This board is the base of a chair's removable padded seat. Measure from the chair's centreline and the front of its legs.

- Supports, 1.5 mm below the board: an apron from 3 to 25 mm back, a cleat from 333 to 355 mm, and 22 mm side rails centred 200 mm out at 34 mm back, narrowing to 170 mm out at 352 mm.
- The legs end level with these supports, and their outer faces are 216 mm out; the posts' fronts are 352 mm back.
- Padding and cloth add 4.5 mm round the edges, and corner folds 3 mm more.
- The 1.5 mm cloth is stapled underneath, in three layers at each corner.
- Four M5 screws, through blocks in the frame's corners, rise 10 mm above the supports, at 158.7 out, 53.3 back and 132.5 out, 301.9 back.
- The foam on top must breathe.
- Load: 1,300 N. The seat is refitted many times.
- 300 a year.

Plywood carries load in both directions and holds staples, so the board is routed from 9 mm sheet. It is 420 mm wide in front, 364 mm behind and 336.5 mm deep. Covered, it stays inside the legs and clears the posts by 4 mm, which leaves room for the corner folds. Its back edge bears 10.5 mm on the cleat.

Threads cut in plywood would wear out with refitting. Four 6.5 mm holes take steel tee nuts from above, whose flanges pull against the top of the board.

Three layers of cloth measure 4.5 mm, but the supports allow only 1.5. Each corner is therefore relieved by 2 mm underneath, 30 mm in along the diagonal, and the frame squeezes the fold into the 3.5 mm left.

The top edge is rounded to 3 mm to spare the covering, and four 6 mm holes let air out of the foam. Sag under 1,300 N is estimated at 3 mm, still to be tested.

The part in FreeCAD (millimetres):

```python
"""Seat board. The origin is in the middle of its underside, 175.25 mm behind the fronts of the legs; y points to the back."""

import math
import FreeCAD as App
import Part
from FreeCAD import Vector

WIDTH = 432
BACK_WIDTH = 372
LEG_W, LEG_D = 32, 34  # the posts are as wide as the legs
EDGE_R = 3  # eased edges
POST_Y = 352
RAIL_T = 22
REAR_RAIL_BACK = 3
BLOCK_GRIP = 22
SEAT_SCREW_AT = 42
NUT_BARREL = 6.5
SEAT_FRONT_W, SEAT_REAR_W, SEAT_Y, SEAT_R = 420, 364, 7, 6  # the board
SEAT_GAP = 4  # between the cover and the posts: room for a pleat of three layers
BOARD_T = 9
RELIEF_W, RELIEF_H = 30, 2  # under each corner of the board: a pleat is stapled there, and the frame pinches its three layers
VENT_D, VENT_PITCH = 6, 120  # too small for a finger
WADDING_T = 3
CLOTH_T = 1.5
LEG_X, POST_X = (WIDTH - LEG_W) / 2, (BACK_WIDTH - LEG_W) / 2
SPLAY = math.degrees(math.atan2(LEG_X - POST_X, POST_Y - LEG_D))
APRON_Y = EDGE_R + RAIL_T / 2
CLEAT_T = BLOCK_GRIP
CLEAT_Y = POST_Y + REAR_RAIL_BACK - CLEAT_T  # its front
SEAT_D = POST_Y - SEAT_GAP - CLOTH_T - WADDING_T - SEAT_Y
FRONT, REAR = -1, 1
HANDS = LEFT, RIGHT = -1, 1
BOARD_Y = SEAT_Y + SEAT_D / 2
Z_AXIS = Vector(0, 0, 1)


def block_at(end, hand):
    """The inner corner of two rails, in plan; y halves the angle."""
    y = APRON_Y + RAIL_T / 2 if end == FRONT else CLEAT_Y
    x = LEG_X - (y - LEG_D) * math.tan(math.radians(SPLAY)) - RAIL_T / 2 / math.cos(math.radians(SPLAY))
    return App.Placement(Vector(hand * x, y - BOARD_Y, 0), App.Rotation(Z_AXIS, hand * (90 + end * 45 + SPLAY / 2)))


SEAT_SCREW = Vector(0, SEAT_SCREW_AT, 0)  # on a block
TEE_NUTS = [block_at(end, hand).multVec(SEAT_SCREW) for end in (FRONT, REAR) for hand in HANDS]


def seat_corner(end, hand):
    """A corner of the seat board."""
    return Vector(hand * (SEAT_FRONT_W if end == FRONT else SEAT_REAR_W) / 2, end * SEAT_D / 2, 0)


CORNERS = ((FRONT, LEFT), (FRONT, RIGHT), (REAR, RIGHT), (REAR, LEFT))
SIDE_ANGLE = math.degrees(math.atan2((SEAT_FRONT_W - SEAT_REAR_W) / 2, SEAT_D))

points = [seat_corner(end, hand) for end, hand in CORNERS]
outline = Part.makePolygon(points + points[:1])
board = Part.Face(outline).extrude(Vector(0, 0, BOARD_T))
upright_edges = [e for e in board.Edges if abs(e.Vertexes[0].Z - e.Vertexes[-1].Z) > BOARD_T / 2]
board = board.makeFillet(SEAT_R, upright_edges)
top = max(board.Faces, key=lambda face: face.CenterOfMass.z)
board = board.makeFillet(EDGE_R, top.Edges)

# the reliefs lie square to the mitres of the corners
for end, hand in CORNERS:
    relief = Part.makeBox(2 * RELIEF_W, 3 * RELIEF_W, 2 * RELIEF_H, Vector(-RELIEF_W, -1.5 * RELIEF_W, -RELIEF_H))
    relief = relief.rotated(Vector(0, 0, 0), Z_AXIS, hand * (end * 45 + SIDE_ANGLE / 2))
    board = board.cut(relief.translated(seat_corner(end, hand)))

holes = [
    Part.makeCylinder(VENT_D / 2, BOARD_T, Vector(x, y, 0))
    for x in (-VENT_PITCH / 2, VENT_PITCH / 2)
    for y in (-VENT_PITCH / 2, VENT_PITCH / 2)
]
holes += [Part.makeCylinder(NUT_BARREL / 2, BOARD_T, point) for point in TEE_NUTS]
board = board.cut(holes)

result = board
Part.show(result)
```
